A connecting rod pushes the inner sealing jaw of a packing machine forward, and two links pass the motion on to the outer jaw. One part joins rod and links to the jaw's carrier. Sizes in mm from the middle of the carrier's back face, at the jaw's axis.

- The carrier has 6.6 holes for screws from its front, at x ±40, 6 up.
- The connecting rod's pin, 13.98 across, stands 42 behind. It slips in from above at assembly and must then be locked from behind.
- The links' pins, 8.04 across, are pressed in at x ±67.4, 39.1 behind.
- The connecting rod's top is 1 below the axis, the links' underside 13 above.
- Design load, as the jaws reach their stops: each link pulls back with 643 N at 16 up. The rod pushes with 1160 + 2 × 643 = 2446 N at 6 down.
- 46 mm stroke, eight a minute.
- 500 a year.

All three pins are upright and nearly in line, so a flat plate between connecting rod and links does the job. I cut it by laser from 12 mm mild steel, which leaves 1 mm free below and above. 

The difficulty is the joint to the carrier. The rod pushes below the plate's middle and the links pull above it, which makes 2446 × 12 + 1286 × 10 = 42 N m. The front edge, 110 mm wide, is therefore faced, and two M6 screws draw it against the carrier. At 6 mm from the plate's lower or upper edge the joint needs 42 / 0.006 = 7 kN. The thrust itself gives 1.2 kN, and each screw has to add 2.9 kN.

From there the plate widens to 159 mm, with 8 mm of metal outside the link pins' holes. The pin seats are reamed after cutting. An M5 thread runs from the rear edge into the 14 mm hole, for a set screw that locks the connecting rod's pin.

The model, in OpenSCAD:

```openscad
// Push plate. y runs backward from the machine's front panel, so the carrier's back face lies at y = 36; z = 0 is at the jaw's axis.

$fn = 96;

SIDES = [-1, 1];
LEAD_IN = 0.5;
JAW_STROKE = 46;
JAW_T = 20;
INNER_FACE = -17;
INNER_PAD_T = 10;
CARRIER_T = 23;
CARRIER_Y = INNER_FACE + JAW_T + INNER_PAD_T;
PUSH_T = 12;
PUSH_NOSE = 110;
PUSH_SCREW_X = 40;
CAM_Y = 180;
CRANK_R = JAW_STROKE / 2;
CON_ROD_L = 125;
WRIST_Y = CAM_Y + CRANK_R - CON_ROD_L;
LINK_L = 124;
ROCKER_X = 95;
ROCKER_Y = 176;
ROCKER_R = 36;
ROCKER_ANGLE = 40;
ROCKER_DX = ROCKER_R * cos(ROCKER_ANGLE);
ROCKER_DY = ROCKER_R * sin(ROCKER_ANGLE);
PUSH_X = ROCKER_X - ROCKER_DX;
PUSH_Y = ROCKER_Y + ROCKER_DY - LINK_L;
eps = 0.01;

back = CARRIER_Y + CARRIER_T;
half = [
    [PUSH_NOSE / 2, back],
    [PUSH_X + 12, PUSH_Y - 8],
    [PUSH_X + 12, PUSH_Y + 12],
    [15, WRIST_Y + 20]
];

// Rounded everywhere but at the two corners of the front edge, which meets the carrier's back.
module outline(radius) {
    hull() {
        offset(r = radius) offset(delta = -radius)
            polygon(concat(half, [for (i = [3:-1:0]) [-half[i][0], half[i][1]]]));
        polygon([[-PUSH_NOSE / 2, back], [PUSH_NOSE / 2, back], [0, WRIST_Y]]);
    }
}

// Cutters hang down from their origin.
module drill(d, depth) {
    translate([0, 0, -depth])
        cylinder(d = d, h = depth + eps);
}

module lead_in(d, lead = LEAD_IN) {
    translate([0, 0, -lead])
        cylinder(r1 = d / 2, r2 = d / 2 + lead + eps, h = lead + eps);
}

// Holes with a chamfered mouth.
module seat(d, depth) {
    drill(d, depth);
    lead_in(d);
}

difference() {
    linear_extrude(PUSH_T) outline(8);

    for (s = SIDES)
        translate([s * PUSH_X, PUSH_Y, PUSH_T]) seat(8, PUSH_T + eps);
    translate([0, WRIST_Y, PUSH_T]) seat(14, PUSH_T + eps);
    translate([0, WRIST_Y + 20, PUSH_T / 2]) rotate([-90, 0, 0]) drill(5, 20);
    for (s = SIDES)
        translate([s * PUSH_SCREW_X, back, PUSH_T / 2]) rotate([90, 0, 0]) drill(6, 20);
}
```
